Below the loading opening of a wood stove, one plate closes the firebox's front and lets a blower push room air under the fire. Heights are from the hearth and widths from the centre line. The plate stands on a base at 4 mm, ends at the opening's edge at 190 mm, and meets the side plates at 223 mm left and right; a floor is welded behind it, 100 to 106 mm up. The blower's housing lies on its front. Its two outlets, 82 mm wide and 34 mm high, are centred 100 mm left and right and 28 mm up; 8 mm screw heads stand 4 mm proud at 152 mm left and right, 22 and 70 mm up. The duct behind is 357 mm wide. A 16 mm heat sensor rests on the plate 200 mm left and 72 mm up, and a door seal presses on it at 160 mm. Yearly need: 2,000.

One air opening for both outlets is simpler than two and also clears the screw heads. It is 340 mm wide and 84 mm high, open at the bottom, with 5 mm radii in its top corners. That leaves 14 mm beside and above the nearest heads, and stays inside the 357 mm duct.

The opening stops at 88 mm, 12 mm below the floor, which leaves room for the floor's weld. The legs on each side are 53 mm wide, so the sensor sits on solid metal 22 mm from the opening's edge and feels the firebox rather than the air stream.

The plate is 5 mm S235, 446 x 186 mm, laser-cut and left flat. It is welded to the base, the floor and the side plates, and the seams are dressed flush where the door seal crosses them and where the blower's housing lies on them.

The part in FreeCAD (millimetres):

```python
"""Sill. z = 0 is its lower edge, 4 mm above the hearth; y = 0 is its front."""

import FreeCAD as App
import Part
from FreeCAD import Vector

PLATE = 5
BASE_T = 4
SEAM_X = 223
MOUTH_Z = 190
TUNNEL_X, TUNNEL_Z = 170, 88  # the blower's way under the floor

tunnel = Part.makeBox(
    2 * TUNNEL_X, PLATE, TUNNEL_Z - BASE_T + 10, Vector(-TUNNEL_X, 0, -10)
)
tunnel = tunnel.makeFillet(
    5, [e for e in tunnel.Edges if abs(e.tangentAt(e.FirstParameter).y) > 0.99]
)

sill = Part.makeBox(2 * SEAM_X, PLATE, MOUTH_Z - BASE_T, Vector(-SEAM_X, 0, 0))
sill = sill.cut(tunnel)

result = sill
Part.show(result)
```
